- Keeps a lithium pouch cell off the live joints of the circuit board beneath it, in a small flying camera.
- Datum: centre of the board's top face; mm.
- Board: 18 × 21.75, rear corners of 1.6 radius. A camera ribbon 0.1 thick, up to 10.5 wide, is soldered on top.
- Cell: 17 × 21, centred on the board within 0.1, resting on the film.
- Walls round the cell leave 18.4 × 22.1.
- The board's copper may reach an estimated 85 °C.
- The cell weighs 4.2 g and presses down in a 1 m drop.
- Fitted by hand after soldering; must stay put while the board is lowered into its housing.
- 200,000 a year.

The film has to cover the cell's whole footprint without hanging over the board, which leaves little choice in plan: 17.6 × 21.6 mm. That is 0.3 mm beyond the cell at each side and 0.2 mm inside the board's long edges. Corners of 1 mm radius keep it roughly flush with the board's rounded ones.

PET tape, 0.2 mm thick, insulates, resists the solder joints' points and takes little height from the stack. Its own adhesive holds it during assembly. A plain outline without holes is cut from the roll with a steel-rule die, which is cheap to make. The joints' sharpness and the heat are to be checked on the first boards.

The part in CadQuery (millimetres):

```python
"""Insulating film."""

import cadquery as cq

FILM_W = 17.6
FILM_L = 21.6
FILM_T = 0.2
DIE_CORNER = 1

result = (
    cq.Workplane("XY")
    .rect(FILM_W, FILM_L)
    .extrude(FILM_T)
    .edges("|Z")
    .fillet(DIE_CORNER)
)
```
